Each leg of a small walking toy stands on a link between hip and ankle.

- Hip pin: steel, 4 mm. Ankle pin: steel, 3 mm, parallel to it and 32.5 mm below.
- At the ankle the link runs between two cheeks 11.3 mm apart.
- It swings ±12°, once or twice a second, without lubrication after assembly.
- With a second link behind it, it carries the body, 2.4 N when all the weight is on one leg, and must take a child's rough handling.
- The leg's cover halves close round it, turn on the same hip pin and have to swing with it. They offer a hole 2.96 mm across and 7.8 mm long, parallel to the pins and 18 mm above the ankle pin, and two ribs about 3.8 mm apart.
- Sideways wobble of the foot should be small.
- The same link fits both legs; 200,000 a year.

Steel pins turning in plastic with no later grease call for acetal, and the moulded bores serve as the bearings. Both have 0.1 mm of play: 4.1 mm at the hip and 3.1 at the ankle, each with a lead-in for the pin.

The weight hardly stresses the bar; even the full 2.4 N on 3.6 x 5.5 mm is 0.1 MPa. Rough handling does far more: the 0.34 N m with which EN 71-1 twists toys, if it all bends the bar sideways, makes 340/(5.5 x 3.6²/6) = 29 MPa, about half of what acetal bears. So the section will do, and wobble sets the length of the eyes. I make both eyes 11 mm long, almost the full gap at the ankle, so the play lets the bar tilt only 0.1/11 rad, about half a degree. Eyes of 7 mm would allow 0.8°.

Between the eyes the bar is 3.6 mm thick, which leaves about 0.1 mm on each side between the cover's ribs. A cross peg, 3 mm across and 7.6 long, is squeezed in the cover's 2.96 mm hole; with the hip pin through both, they swing together. The piece is symmetrical about the middle of its thickness, where the mould parts, and so fits either leg.

The part in FreeCAD (millimetres):

```python
"""Leg bar."""

import math
import FreeCAD as App
import Part
from FreeCAD import Vector

Z = Vector(0, 0, 1)
SIDES = (-1, 1)  # left and right as one faces the robot
FINE_DRAFT = 0.6  # degrees, on the outside of the eyes; the bores are straight
LEAD_IN = 0.3  # at the mouth of a bore
HIP_Z = 66
ANKLE_Z = 33.5
HIP_PIN_D = 4
PIN_D = 3
EYE_PLAY = 0.1
HIP_EYE_D, ANKLE_EYE_D, BAR_T, BAR_W = 7, 5.8, 3.6, 5.5
BAR_EYE_L = (11, 7)
BAR_PEG_Z, BAR_PEG_L = 51.5, 7.6


def post(start, way, length, d, draft=FINE_DRAFT):
    """A round boss, pin or hole: d across where it starts, widening by the draft on its way."""
    if draft:
        return Part.makeCone(d / 2, d / 2 + length * math.tan(math.radians(draft)), length, Vector(*start), way)
    return Part.makeCylinder(d / 2, length, Vector(*start), way)


def lead_in(mouth, way, d):
    """The chamfer at the mouth of a bore that runs along way."""
    return Part.makeCone(d / 2 + LEAD_IN, d / 2 - LEAD_IN, 2 * LEAD_IN, Vector(*mouth), way)


def bore(d, low, high, x=0.0):
    """Along z, with a lead-in at each end."""
    return [post((x, 0, low), Z, high - low, d, 0), lead_in((x, 0, low), Z, d), lead_in((x, 0, high), Z * -1, d)]


def both(size, middle=0.0):
    return middle - size / 2, middle + size / 2


BAR_L = HIP_Z - ANKLE_Z


def bar(eye_length, outline, peg=False):
    """Along x from its ankle eye, with y toward the front and the eyes along z."""
    eyes = ((0, ANKLE_EYE_D, PIN_D), (BAR_L, HIP_EYE_D, HIP_PIN_D))
    points = [Vector(x, y, -BAR_T / 2) for x, y in outline]
    link = Part.Face(Part.makePolygon(points + points[:1])).extrude(Z * BAR_T)
    bosses = [post((x, 0, 0), Z * s, eye_length / 2, d, -FINE_DRAFT) for x, d, pin in eyes for s in SIDES]
    if peg:  # clamped between the leg's shells
        bosses.append(post((BAR_PEG_Z - ANKLE_Z, 0, -BAR_PEG_L / 2), Z, BAR_PEG_L, PIN_D, 0))
    link = link.multiFuse(bosses).removeSplitter()
    for x, d, pin in eyes:
        for tool in bore(pin + EYE_PLAY, *both(eye_length), x):
            link = link.cut(tool)
    return link.removeSplitter()


rear, front = both(BAR_W)

result = bar(BAR_EYE_L[0], ((0, rear), (BAR_L, rear), (BAR_L, front), (0, front)), peg=True)
Part.show(result)
```
